- This wall stands between a PC's intake fan and its long processor card, and steadies the card's front edge.
- Measured in mm from the middle of the case front's lower edge: x right, y back, z up.
- Bought card guide: 100 long, 6.5 wide, front face y 45.2, centre x -2, z 281.3. Its two snap pegs, for 4.2 holes, are 88 apart. The card's front edge is at y 53, and the card leaves to the right.
- Fan: 76.4 bore, axis x 0, z 265, rear face y 41.2. Its air must pass above and below the card.
- Support: left wall, inner face x -84.8, and roof, underside z 328.8. The roof's flange covers the left wall down to z 316.
- Leads from the front controls cross below the wall, and the disk's leads rise at its right. Both need tying.
- Card of about 0.5 kg at 5 g: 0.5 x 9.81 x 5 = 25 N.
- 200 a year; 0 to 50 °C.

The card guide has to sit in the fan's air stream, so the wall has a window above it and one below. It is laser cut from 1.21 mm DC01, folded, spot welded in and powder coated with the case.

- **Windows:** both are 80 mm wide, one 52 mm high below the card and one 27 mm above. Together they reach past the fan's bore at top and bottom.
- **Strip between them:** 8 mm high, just enough to back the 6.5 mm guide. It is nearly all the metal that stands behind the bore.
- **Peg holes:** cut at 4.4 mm, which the powder coat narrows to about 4.25 mm. Cut at 4.2 mm, the size the guide's pegs need, they would end at about 4.05 mm, too tight for the pegs.
- **Two flanges:** 14 mm wide, one on the left wall and one under the roof. They hold the wall along two edges at right angles, against the card's 25 N.
- **Corner:** the wall is notched 17 mm where they meet, so the left flange ends at z 311.8, below the roof's own flange.
- **Tie holes:** 4 mm, centred 5 mm from the lower edge and 5 mm from the right one, so the leads are tied against the edges and stay out of the windows. This leaves 3 mm of metal outside each hole. At 2.8 mm from the edge only 0.8 mm would be left, less than the sheet's thickness, and a tie pulled tight could bend it out.
- **Pin holes:** two of 3.2 mm place the wall for welding.

CAD program (FreeCAD, mm):

```python
"""Guide wall. Carries the guide of the processor card, and lets the fan's air through on both its sides"""

import FreeCAD as App
import Part
from FreeCAD import Vector
import math

X, Y, Z = Vector(1, 0, 0), Vector(0, 1, 0), Vector(0, 0, 1)
WIDTH = 172
HEIGHT = 330
T, BEND_R = 1.21, 1.0  # 18 gauge sheet, inside radius
PCB = 1.6
RO = T + BEND_R
HALF = WIDTH / 2
LEFT = -HALF + T
ROOF = HEIGHT - T
RETURN_L = 14
PIN_HOLE, PIN_INSET = 3.2, 8  # two pins hold each piece in its place while it is welded; they stand so far from its bend
GUIDE_PINS = (216, 302)
SLOT_STEP, SLOT_Z0 = 20.32, 132
SLOT_Z = [SLOT_Z0 + k * SLOT_STEP for k in range(8)]  # middles of the brackets
ISA_SLOTS = (4, 5, 7)
CPU_SLOT = 7
PORT_H = 6.3
CARD_OFFSET = PORT_H + PCB / 2  # board's middle from its bracket's
GUIDE_Y = 44
GUIDE_X = 56
GUIDE_Z = 206
GUIDE_AT = -2
GUIDE_PEGS = 88
GUIDE_NOTCH, GUIDE_FLANGE_X, GUIDE_PEG_HOLE = RETURN_L + 3, 46, 4.4  # the pegs need 4.2 after painting
GUIDE_VENTS, GUIDE_VENT_W, GUIDE_VENT_R = [(-56, -4), (4, 31)], 80, 3  # from the processor card: only the strip behind its guide crosses the fan
TIE_HOLE = 4
TIE_INSET = 5  # a tie's hole, from the sheet's edge
WALL_TIES, RISER_TIES = (-28, 8), (GUIDE_Z + TIE_INSET, ROOF - GUIDE_NOTCH - TIE_INSET)  # along the guide wall's lower edge; up its right edge


def block(xs, ys, zs):
    (x0, x1), (y0, y1), (z0, z1) = sorted(xs), sorted(ys), sorted(zs)
    return Part.makeBox(x1 - x0, y1 - y0, z1 - z0, Vector(x0, y0, z0))


def flange(a, b, out, up, length):
    """Flange with its bend. a to b is the bend's outer corner; the sheet runs toward it along out and turns along up.
    The sheet ends where the bend begins."""
    def point(u, v):
        return a - out * u + up * v

    def bend(r):
        m = RO - r * math.sqrt(0.5)
        return Part.Arc(point(RO, RO - r), point(m, m), point(RO - r, RO)).toShape()

    section = Part.Wire([
        bend(RO),
        Part.makeLine(point(0, RO), point(0, length)),
        Part.makeLine(point(0, length), point(T, length)),
        Part.makeLine(point(T, length), point(T, RO)),
        bend(BEND_R),
        Part.makeLine(point(RO, T), point(RO, 0)),
    ])
    return Part.Face(section).extrude(b - a)


def card_z(slot):
    return SLOT_Z[slot] + (CARD_OFFSET if slot in ISA_SLOTS else -CARD_OFFSET)


def wall_hole(x, z, diameter):
    """Drill through the wall, along y."""
    return Part.makeCylinder(diameter / 2, 3 * T, Vector(x, GUIDE_Y - T, z), Y)


wall = block((LEFT + RO, GUIDE_X - RO), (GUIDE_Y, GUIDE_Y + T), (GUIDE_Z, ROOF - GUIDE_NOTCH))
wall = wall.multiFuse([
    block((LEFT + GUIDE_NOTCH, GUIDE_FLANGE_X), (GUIDE_Y, GUIDE_Y + T), (GUIDE_Z, ROOF - RO)),
    flange(Vector(LEFT, GUIDE_Y, GUIDE_Z), Vector(LEFT, GUIDE_Y, ROOF - GUIDE_NOTCH), -X, Y, RETURN_L),
    flange(Vector(LEFT + GUIDE_NOTCH, GUIDE_Y, ROOF), Vector(GUIDE_FLANGE_X, GUIDE_Y, ROOF), Z, Y, RETURN_L),
]).removeSplitter()

holes = []
card = card_z(CPU_SLOT)
for low, high in GUIDE_VENTS:
    vent = block((GUIDE_AT - GUIDE_VENT_W / 2, GUIDE_AT + GUIDE_VENT_W / 2),
                 (GUIDE_Y - T, GUIDE_Y + 2 * T), (card + low, card + high))
    holes.append(vent.makeFillet(GUIDE_VENT_R, [e for e in vent.Edges if e.BoundBox.YLength > T]))
for side in (-1, 1):
    holes.append(wall_hole(GUIDE_AT + side * GUIDE_PEGS / 2, card, GUIDE_PEG_HOLE))
for x in WALL_TIES:
    holes.append(wall_hole(x, GUIDE_Z + TIE_INSET, TIE_HOLE))
for z in RISER_TIES:
    holes.append(wall_hole(GUIDE_X - RO - TIE_INSET, z, TIE_HOLE))
for z in GUIDE_PINS:
    holes.append(Part.makeCylinder(PIN_HOLE / 2, 3 * T, Vector(LEFT - T, GUIDE_Y + PIN_INSET, z), X))

result = wall.cut(holes)
Part.show(result)
```
